Between a robot's elbow and its wrist runs a straight hollow link, 100 a year. The shoulders it butts against are 237 mm apart. Each neighbour has a spigot 66.88 mm in diameter that enters it, 22 mm long at the elbow and 20 at the wrist, and both are 73 mm across outside the joint. Each spigot has a 4 mm hole for a short pin, 11 mm from its shoulder, and the two holes must end up in line, since they set the wrist's angle. Held out level with its load, the link bends under 35 N m; an emergency stop at the elbow can put 300 N m on it. Wires run inside, and the outside is seen.

The link is mostly bending, so a thin tube of large diameter is right. I take 6061-T6 tube, skim it to 73 mm so that it runs flush with its neighbours, and cut it to 237 mm.

Drawn tube isn't round enough for a bonded joint, so both ends are bored to 67 mm, 22.5 mm deep. That leaves 0.06 mm all round for adhesive and room behind the longer spigot. Between them the bore stays at 66 mm.

The wall is thinnest at the ends, 3 mm. There 300 N m gives 300000 / 11090 = 27 MPa, or about 80 at the edges of the pin holes, low for 6061-T6. With 35 N m along its length the tube bends by about 0.03 mm, which nobody will see at the hand.

The two pin holes, 11 mm from each end, are reamed in one line from one jig. They are 0.02 mm under size, so the pins press in.

The part in build123d (millimetres):

```python
"""Forearm tube."""

import math
from types import SimpleNamespace as Sizes
from typing import NamedTuple
from build123d import *

PITCH = {2: 0.4, 2.5: 0.45, 3: 0.5, 4: 0.7, 5: 0.8, 6: 1, 8: 1.25, 12: 1.75, 16: 1.5}
TAP_DRILL = {2: 1.6, 2.5: 2.05, 3: 2.5, 4: 3.3, 5: 4.2, 6: 5, 8: 6.8, 12: 10.2, 16: 14.5}
LEAD = 0.5
FOREARM = 376
LARGE = Sizes(name="Large", barrel=58.5, branch=57.5, room=54.5, out=78, side=62.5, top=73, rim=44, cap_r=58, cap_wall=2.5, blend=4.5,
              flange_r=54.5, ring=97, screw=4, screw_long=14, ring_tap=11.6, washer=(8, 0.8), keyhole=8.5, twist=9, gap=7, root_r=38.5, band=6.5, tighten=4,
              hub_r=16, rib=3, sector=(19, 43.5), corner=3.5, pocket=(5, 12), slot=10,
              bearing=(20, 85, 16), race_d=62, out_count=8, out_bolts=50, out_screw=(8, 20), cup_bolts=30, cup_screw=(8, 12), dowel=(5, 12), dowels=(50, 32),
              cup_d=62, cup_boss=(40, 3), bulkhead=22, spline=(85, 10), bolts=75, ties=16, tie=(4, 50),
              stator=(94, 57, 20), coil=(83, 60, 5), rotor=(56, 32), ball=(25, 37, 7), ball_split=29, collar_d=28, seal=(32, 4), boss_d=44,
              shaft_end=24, tube=(16, 1.5), tube_ball=(15, 21, 4), ring_hub=21, deck=31, flange_bolts=101, pillar_r=49.5, star_r=24, star_hub=16, board_r=53.5, board_hole=18, spread=1.5,
              wire=2.6, loop=14, phase=(1.9, 5.08), phase_r=39, slip=3, torque=(120, 200), speed=150, size=25, motor="94 x 20, 48 V, 1.8 N m, 12 A", grams=(320, 300, 190, 60, 155, 620, 190))
SMALL = Sizes(name="Small", barrel=38.5, branch=37.5, room=35, out=61.5, side=41, top=57, rim=31, cap_r=37.2, cap_wall=2.2, blend=3,
              flange_r=35, ring=60, screw=3, screw_long=10, ring_tap=6.2, washer=(6, 0.5), keyhole=6.8, twist=12, gap=6, root_r=21.5, band=6, tighten=1.3,
              hub_r=9, rib=2, sector=(11.5, 26), corner=2.2, pocket=(3, 9), slot=8,
              bearing=(11, 55, 14), race_d=35, out_count=6, out_bolts=26, out_screw=(4, 16), cup_bolts=17, cup_screw=(4, 8), dowel=(3, 10), dowels=(26, 18.5),
              cup_d=35, cup_boss=(23, 2.5), bulkhead=17.5, spline=(50, 6), bolts=44, ties=8, tie=(3, 40),
              stator=(52, 31, 13), coil=(48, 33, 4), rotor=(30, 20), ball=(15, 24, 5), ball_split=18, collar_d=17.5, seal=(21, 3), boss_d=29,
              shaft_end=14, tube=(8, 1.2), tube_ball=(7, 11, 3), ring_hub=13, deck=23, flange_bolts=61, pillar_r=29, star_r=14, star_hub=10, board_r=33, board_hole=9, spread=1,
              wire=1.5, loop=8.8, phase=(1.2, 3.5), phase_r=20, slip=0.4, torque=(14, 35), speed=180, size=14, motor="52 x 13, 48 V, 0.2 N m, 3 A", grams=(135, 75, 40, 20, 30, 135, 40))
RIM_SLANT = 15
COUPLING = Sizes(screws=10, first=18, flange=5, play=0.12, index=7, index_screw=2.5, index_long=5, index_slot=(2.6, 3), neck=2, ring_play=0.3, ring_lap=1.5)
RACE_STEP = 2.5
REAR_T = 7
ON_DECK = Sizes(boss=4, star=4.5, star_t=4, pin=6.6, motor_ring=9, output_ring=12, ring_t=2, set_screw=15.4, tube=17.2, board=18)  # heights over the rear flange
BOARD_T = 1.6
CAP_BOSS = 5.4
FORE_TUBE = (73, 67)
LINK_PIN = Sizes(d=4, long=6, inset=11, sunk=0.3)  # clocks each bonded end to its tube and backs up the bond
WRIST_END = Sizes(joint=SMALL, tube=FORE_TUBE, collar=22, cone=26, blend=14, spigot=20, bore=34)
ELBOW = Sizes(pivot=(63, 41), shoulder=72, spigot=22, wall=6.5, ring_bore=84, ring_t=15, sections=9)
for j in (LARGE, SMALL):
    j.neck_r = j.branch - COUPLING.neck
    j.slider = (COUPLING.flange + COUPLING.ring_play, COUPLING.flange + j.gap + COUPLING.ring_lap)  # heights from the mating face
    j.neck_top = j.slider[1] + j.band
    j.hub = COUPLING.flange + j.gap - RACE_STEP
    j.end = -j.out + COUPLING.flange + j.gap
    j.cup_z = j.end + j.bearing[2]
    j.spline_z = j.cup_z + j.bulkhead
    j.front_z = j.spline_z + j.spline[1]
    j.front_top = -j.coil[2] + 1
    j.shoulder = j.deck - REAR_T
    j.rear_ball_z = j.deck + ON_DECK.boss - 1 - j.ball[2]
    j.shaft_bore = j.tube[0] + 1.5
    j.pilot_top = j.hub + 6
    j.shaft_top = j.deck + ON_DECK.motor_ring + ON_DECK.ring_t
    j.board_z = j.deck + ON_DECK.board
    j.cap_pillar = round(j.top - CAP_BOSS - j.board_z - BOARD_T)
    j.slot_floor = j.stator[0] / 2 + 2.5
    j.port = Location(Plane((j.side, 0, 0), x_dir=(0, 0, 1), z_dir=(1, 0, 0)))
    j.rim_plane = Plane((0, 0, j.rim)).rotated((0, -RIM_SLANT, 0))
FORE_TUBE_LONG = FOREARM - SMALL.side - WRIST_END.cone - ELBOW.shoulder
UP = (0, 0, 1)


class Holes(NamedTuple):
    """A pattern of like holes, entered from the side that `up` points to. A tapped hole's depth is that of its thread."""
    at: list
    d: float
    depth: float
    kind: str = "drill"  # drill, ream or tap
    up: tuple = UP
    blind: bool = False
    sink: float = 0
    counterbore: tuple = ()
    pitch: float = 0

    @property
    def lead(self):
        return self.pitch or PITCH[self.d]

    @property
    def core(self):
        if self.kind == "ream":
            return math.floor(2 * self.d - 0.2) / 2 if self.d > 13 else round(self.d - 0.2, 1)
        return self.d if self.kind == "drill" else self.d - self.pitch if self.pitch else TAP_DRILL[self.d]

    @property
    def drilled(self):
        return self.depth + self.blind * (2 * self.lead if self.kind == "tap" else self.kind == "ream")


def drill(*patterns):
    """Cuts hole patterns into the part that is being built."""
    for h in patterns:
        with Locations(*[Plane(p, z_dir=h.up) for p in h.at]):
            if h.counterbore:
                CounterBoreHole(h.d / 2, h.counterbore[0] / 2, h.counterbore[1], h.depth)
            elif h.sink:
                CounterSinkHole(h.d / 2, h.sink / 2, h.depth, 90)
            else:
                Hole(h.d / 2, h.depth)
            if h.drilled > h.depth:
                Hole(h.core / 2, h.drilled)


class Round(float):
    """A radius at a corner, where a plain number would be a chamfer."""


def chamfered(points):
    """The corners of an outline; a corner's third number is its chamfer."""
    out = []
    for before, (r, z, *c), after in zip(points[-1:] + points[:-1], points, points[1:] + points[:1]):
        c = [size for size in c if not isinstance(size, Round)]
        for other in (before, after) if c else ():
            t = c[0] / math.dist((r, z), other[:2])
            out.append((r + (other[0] - r) * t, z + (other[1] - z) * t))
        out += [] if c else [(r, z)]
    return out


def section(points):
    """Half the section of a round piece, from its (radius, z) corners."""
    with BuildSketch(Plane.XZ) as half:
        Polygon(*chamfered(points), align=None)
        for r, z, *size in points:
            if size and isinstance(size[0], Round):
                fillet(half.vertices().sort_by_distance((r, z, 0))[0], size[0])
    return half.sketch


def turned(points, *holes):
    """A round piece with its holes."""
    with BuildPart() as piece:
        revolve(section(points), Axis.Z)
        drill(*holes)
    return piece.part


def tube_pin_holes(size, long):
    """In one line, from one jig."""
    return Holes([(-size[0] / 2, 0, z) for z in (LINK_PIN.inset, long - LINK_PIN.inset)], LINK_PIN.d - 0.02, 4, "ream", (-1, 0, 0))


def link_tube_profile(size, long, spigot):
    """Bored at each end for the spigot that is bonded into it."""
    r, seat, bore, deep = size[0] / 2, size[1] / 2, size[1] / 2 - 0.5, spigot + 0.5
    return [(seat, 0, LEAD), (r, 0), (r, long), (seat, long, LEAD), (seat, long - deep), (bore, long - deep), (bore, deep), (seat, deep)]


result = turned(link_tube_profile(FORE_TUBE, FORE_TUBE_LONG, ELBOW.spigot), tube_pin_holes(FORE_TUBE, FORE_TUBE_LONG))
```
